Three sealed SF6 poles, 254 mm apart in a 4.76 kV breaker, need an insulating housing, the same for all three, 1200 a year. From its axis and lower joint (y rearward, z up), it holds 50 mm copper terminals at z 210 and 520 that end at y 115, meets M12 bolts at y −145, x ±30, z 210 and 530, and takes lids at z 0 and 590, each with six M8 screws on a 196 mm circle and a 164 x 3 O-ring. A 36 mm shaft sleeve enters from the front at x −40, z 80, and at y −32 an 84 mm piston with a sliding band works between z 366 and 449 on a rod whose guide needs a 30 mm seat below it. Round the guide, four 14 mm ports on a 57 mm circle refill the cylinder and four 10 mm relief valves on a 66 mm circle guard it; behind it a copper bar 50 mm wide passes at y 54 to 68.5. Two M6 screws at x ±57, y −32, z 542 hold the fixed arcing contact. The gas may reach 6 bar, and a short circuit pushes each terminal's arm sideways with 1.2 kN at y 207.

Filled epoxy, gelled under pressure round terminals and threaded inserts, gives insulation, gas seal and support in one piece. The filler must be alumina: arced SF6 etches silica, and honing lays the filler bare.

Two cores shape the inside and leave through the ends. They meet at a 12 mm partition, which holds the rod's guide and carries the piston's cylinder. Their 0.5° draft thins the wall toward the ends; above the lower flange 10.8 mm remain, and 6 bar make 0.6 × 79 / 10.8 = 4.4 MPa.

The piston's band needs a parallel bore, which a drafted core can't leave. So the cylinder and the seats of guide and sleeve are cast slightly small and honed.

In a short circuit an arm levers on bolts 60 mm apart: 1200 × 352 / 60 = 7 kN. An insert of 22 x 30 mm spreads that to 3.4 MPa in the resin. A waist in each terminal keys it against pull.

The flanges are flattened to 192 mm, which leaves 62 mm between neighbours.

The upper terminal's shed alone would pass 0.15 mm under the top flange, too thin a slit for mould steel. So a solid web 40 mm wide joins boss and flange there, out to y 109; beside it the gap is over 5 mm. The shaft's boss and its rib stand 40 mm out of the casing and would stick in the mould if they were straight, so they have 1° of draft, like the feet.

CAD program (build123d, mm):

```python
"""Pole casing."""

from math import acos, atan2, cos, degrees, radians, sin, tan
from build123d import *

def polar(r, angle):
    return Vector(r * cos(radians(angle)), r * sin(radians(angle)))


def heading(v):
    return degrees(atan2(v.Y, v.X))


O = Vector(0, 0)
RIGHT = (1, 0, 0)
REAR = (0, 1, 0)
UP = (0, 0, 1)
SIDES = (-1, 1)
THROUGH = (-1000, 1000)  # the span of a through cut
DRAFT = 1
FRAME_BACK = 385
RAIL_H = 30
POLE_Y = 560
CASING_R, CASING_BORE, CORE_DRAFT, CASING_H = 90, 76.5, 0.5, 590
HONED_DRAFT, HONING_STOCK = 0.25, 0.06  # of the bores as cast
FLANGE_R, FLANGE_FLAT, FLANGE_H = 112, 96, 26
LID_SCREWS = [polar(98, s * 90 + a) for s in SIDES for a in (-45, 0, 45)]
TERMINALS, TERMINAL_D, TERMINAL_IN, TERMINAL_OUT = (210, 520), 50, 70, 115
STUDS, STUD_Y = (210, 530), FRAME_BACK + RAIL_H - POLE_Y
STUD_X, FOOT_R = 30, 20  # two wide feet bear the side force of a short circuit
STUD_HOLES = [(s * STUD_X, z) for z in STUDS for s in SIDES]
PUFFER_Y, PUFFER_BORE, PARTITION, PUFFER_TOP = -32, 84, (344, 356), 456
POLE_SHAFT = Vector(-40, 80)
SLEEVE_Y = (-125, -50.5)
BLADE_HINGE = Vector(55, 250)
BAR_HALF = 25
UPPER_BAR_Z = (310, 550)
LEDGE_Z = 542
LEDGE_R = 13
HOLDER_SCREWS = [(s * 57, PUFFER_Y) for s in SIDES]
REFILL_PORT = 14
REFILL_PORTS = [Vector(0, PUFFER_Y) + polar(28.5, 90 * i) for i in range(4)]
RELIEF_D = 10
RELIEFS = [polar(33, 45 + 90 * i) for i in range(4)]
BOSS_ROOT, BOSS_R, SHED_R, SHED_Y, FOOT_CORNER = 60, (36, 34), 42, (100, TERMINAL_OUT - 5), 16  # the casing round its terminals and studs
SHED_WEB = (40, SHED_Y[1] - 1)  # width and reach of the web that fills the slit between the upper shed and the flange
SHAFT_BOSS_R, SHAFT_RIB, SHAFT_RIB_R, SHAFT_BOSS_Y = 32, POLE_SHAFT + Vector(10, 75), 14, (SLEEVE_Y[0] + 5, -30)
PUFFER_WALL, PUFFER_WEB, BAR_WINDOW = 10, (55, CASING_R - 4, 210, 330), 36
TERMINAL_NECK = (86, 96)  # keys the terminal in the resin
SLEEVE_D = 36
BAR_SEATS = ((TERMINALS[0] - BAR_HALF, BLADE_HINGE.Y + 13), (TERMINALS[1] - BAR_HALF, UPPER_BAR_Z[1]))
GUIDE_D = 30
LID_INSERT = (8, 12, 20)
STUD_INSERT = (12, 22, 30)
HOLDER_INSERT = (6, 10, 16)


def outline(*corners):
    """A polygon; a third number at a corner is its radius."""
    corners = [(*c, 0)[:3] for c in corners]
    if sum(a[0] * b[1] - a[1] * b[0] for a, b in zip(corners, corners[1:] + corners[:1])) < 0:
        corners.reverse()
    with BuildSketch() as sketch:
        Polygon(*[c[:2] for c in corners], align=None)
        for u, v, r in corners:
            if r:
                fillet(sketch.vertices().sort_by_distance((u, v, 0))[0], r)
    return sketch.sketch


def rect(u0, u1, v0, v1, r=0):
    return outline((u0, v0, r), (u1, v0, r), (u1, v1, r), (u0, v1, r))


def centred(w, h, r=0, at=(0, 0)):
    u, v = tuple(at)[:2]
    return rect(u - w / 2, u + w / 2, v - h / 2, v + h / 2, r)


def circles(d, *places):
    with BuildSketch() as sketch:
        with Locations(*[Vector(p) for p in places or [O]]):
            Circle(d / 2)
    return sketch.sketch


def lever(*eyes):
    """Round eyes (place, radius), each joined to the next by tangents."""
    eyes = [(Vector(p), r) for p, r in eyes]
    with BuildSketch() as sketch:
        for (p, a), (q, b) in zip(eyes, eyes[1:]):
            way, spread = heading(q - p), degrees(acos((a - b) / (q - p).length))
            with BuildLine():
                first = ThreePointArc(p + polar(a, way + spread), p - polar(a, way), p + polar(a, way - spread))
                second = ThreePointArc(q + polar(b, way - spread), q + polar(b, way), q + polar(b, way + spread))
                Line(first @ 1, second @ 0)
                Line(second @ 1, first @ 0)
            make_face()
    return sketch.sketch


def sector(inner, outer, start, end):
    with BuildSketch() as sketch:
        with BuildLine():
            rim = CenterArc(O, outer, start, end - start)
            hub = CenterArc(O, inner, start, end - start)
            Line(rim @ 1, hub @ 1)
            Line(hub @ 0, rim @ 0)
        make_face()
    return sketch.sketch


ACROSS = {"x": (Plane.YZ, Vector(RIGHT)), "y": (Plane.XZ, Vector(REAR)), "z": (Plane.XY, Vector(UP))}


def pad(axis, sketch, start, end, mode=Mode.ADD):
    plane, way = ACROSS[axis]
    extrude(sketch.moved(Pos(way * min(start, end)) * plane.location), abs(end - start), dir=way, mode=mode)


def cut(axis, sketch, start=THROUGH[0], end=THROUGH[1]):
    pad(axis, sketch, start, end, Mode.SUBTRACT)


def drill(axis, d, *places, span=THROUGH):
    cut(axis, circles(d, *places), *span)


def turn(axis, *profile, at=(0, 0, 0), mode=Mode.ADD):
    """Revolves corners (radius, place along the axis) about that axis through at."""
    way, out = ACROSS[axis][1], Vector(REAR if axis == "x" else RIGHT)
    revolve(outline(*profile).moved(Plane(at, x_dir=out, z_dir=out.cross(way)).location), Axis(at, way), mode=mode)


def drafted(axis, sketch, start, end, mode=Mode.ADD, draft=DRAFT):
    """A moulded boss or pocket that narrows from start to end."""
    plane, way = ACROSS[axis]
    boss = extrude(sketch, abs(end - start), dir=UP, taper=draft, mode=Mode.PRIVATE)
    along_normal = way.dot(plane.z_dir) * (end - start) > 0
    add((boss if along_normal else boss.mirror(Plane.XY)).moved(Pos(way * start) * plane.location), mode=mode)


def steps(*rounds):
    """The profile of a stepped shaft from (diameter, start, end) of each step."""
    return [(0, rounds[0][1]), *[(d / 2, h) for d, a, b in rounds for h in (a, b)], (0, rounds[-1][2])]


TERMINAL = steps((TERMINAL_D, TERMINAL_IN, TERMINAL_NECK[0]), (TERMINAL_D - 5, *TERMINAL_NECK), (TERMINAL_D, TERMINAL_NECK[1], TERMINAL_OUT))


def flats(half):
    for s in SIDES:
        cut("z", rect(s * half, s * 2 * FLANGE_R, -FLANGE_R, FLANGE_R))


def pole_casting():
    r, h, slope = CASING_R, CASING_H, tan(radians(CORE_DRAFT))
    ledge, seat, taper = LEDGE_R + (LEDGE_Z - PARTITION[1]) * slope, SLEEVE_D / 2 - HONING_STOCK, (SLEEVE_Y[1] - SHAFT_BOSS_Y[0]) * tan(radians(HONED_DRAFT))
    with BuildPart() as cores:
        for end, z, (outer, inner) in zip((0, h), PARTITION, (BAR_SEATS[0], BAR_SEATS[1][::-1])):
            turn("z", (0, z), (CASING_BORE, z, 2), (CASING_BORE + abs(end - z) * slope, end), (0, end))
            cut("x", outline((TERMINAL_IN + abs(end - outer) * slope, end), (TERMINAL_IN, outer), (TERMINAL_IN, inner), (TERMINAL_IN - abs(z - inner) * slope, z), (r, z), (r, end)))
    with BuildPart() as part:
        turn("z", (0, 0), (FLANGE_R, 0), (FLANGE_R, FLANGE_H, 3), (r, FLANGE_H + 4, 6), (r, h - FLANGE_H - 4, 6), (FLANGE_R, h - FLANGE_H, 3), (FLANGE_R, h), (0, h))
        flats(FLANGE_FLAT)
        for z in TERMINALS:
            turn("y", (0, BOSS_ROOT), (BOSS_R[0], BOSS_ROOT), (BOSS_R[1], SHED_Y[0]), *[(SHED_R, y, 2) for y in SHED_Y], (0, SHED_Y[1]), at=(0, 0, z))
        pad("z", rect(-SHED_WEB[0] / 2, SHED_WEB[0] / 2, BOSS_ROOT, SHED_WEB[1]), TERMINALS[1], h - FLANGE_H / 2)
        for z in STUDS:
            drafted("y", centred(2 * (STUD_X + FOOT_R), 2 * FOOT_R, FOOT_CORNER, (0, z)), -BOSS_ROOT, STUD_Y)
        drafted("y", lever((POLE_SHAFT, SHAFT_BOSS_R), (SHAFT_RIB, SHAFT_RIB_R)), *SHAFT_BOSS_Y[::-1])
        add(cores.part, mode=Mode.SUBTRACT)
        drafted("z", circles(PUFFER_BORE + 2 * PUFFER_WALL, (0, PUFFER_Y)), PARTITION[1], PUFFER_TOP, draft=CORE_DRAFT)
        drafted("z", sector(*PUFFER_WEB), PARTITION[1], PUFFER_TOP, draft=CORE_DRAFT)
        for screw in HOLDER_SCREWS:
            drafted("z", lever((screw, ledge), (polar(r - ledge - 4, heading(Vector(screw))), ledge + 2)), PARTITION[1], LEDGE_Z, draft=CORE_DRAFT)
        drill("z", HOLDER_INSERT[1], *HOLDER_SCREWS, span=(LEDGE_Z - HOLDER_INSERT[2], LEDGE_Z))
        drafted("z", circles(PUFFER_BORE - 2 * HONING_STOCK, (0, PUFFER_Y)), PUFFER_TOP, PARTITION[1], Mode.SUBTRACT, HONED_DRAFT)
        drafted("z", circles(GUIDE_D - 2 * HONING_STOCK, (0, PUFFER_Y)), PARTITION[1], PARTITION[0], Mode.SUBTRACT, CORE_DRAFT)
        drill("z", REFILL_PORT, *REFILL_PORTS, span=PARTITION)
        drill("z", RELIEF_D + 0.1, *[Vector(0, PUFFER_Y) + p for p in RELIEFS], span=PARTITION)
        cut("z", rect(-BAR_HALF - 2, BAR_HALF + 2, BAR_WINDOW, TERMINAL_IN - (BAR_SEATS[1][0] - PARTITION[1]) * slope, 2), PARTITION[0] - 3, PARTITION[1] + 3)
        for z in TERMINALS:
            turn("y", *TERMINAL, at=(0, 0, z), mode=Mode.SUBTRACT)
        turn("y", (0, SHAFT_BOSS_Y[0]), (seat + 1, SHAFT_BOSS_Y[0]), (seat, SHAFT_BOSS_Y[0] + 3), (seat - taper, SLEEVE_Y[1]), (0, SLEEVE_Y[1]),
             at=(POLE_SHAFT.X, 0, POLE_SHAFT.Y), mode=Mode.SUBTRACT)
        drill("y", STUD_INSERT[1], *STUD_HOLES, span=(STUD_Y, STUD_Y + STUD_INSERT[2]))
        drill("z", LID_INSERT[1], *LID_SCREWS, span=(0, LID_INSERT[2]))
        drill("z", LID_INSERT[1], *LID_SCREWS, span=(h - LID_INSERT[2], h))
    return part.part


with BuildPart() as part:
    add(pole_casting())
    drill("z", PUFFER_BORE, (0, PUFFER_Y), span=(PARTITION[1], PUFFER_TOP))
    drill("z", GUIDE_D, (0, PUFFER_Y), span=PARTITION)
    drill("y", SLEEVE_D, POLE_SHAFT, span=(SHAFT_BOSS_Y[0], SLEEVE_Y[1]))

result = part.part
```
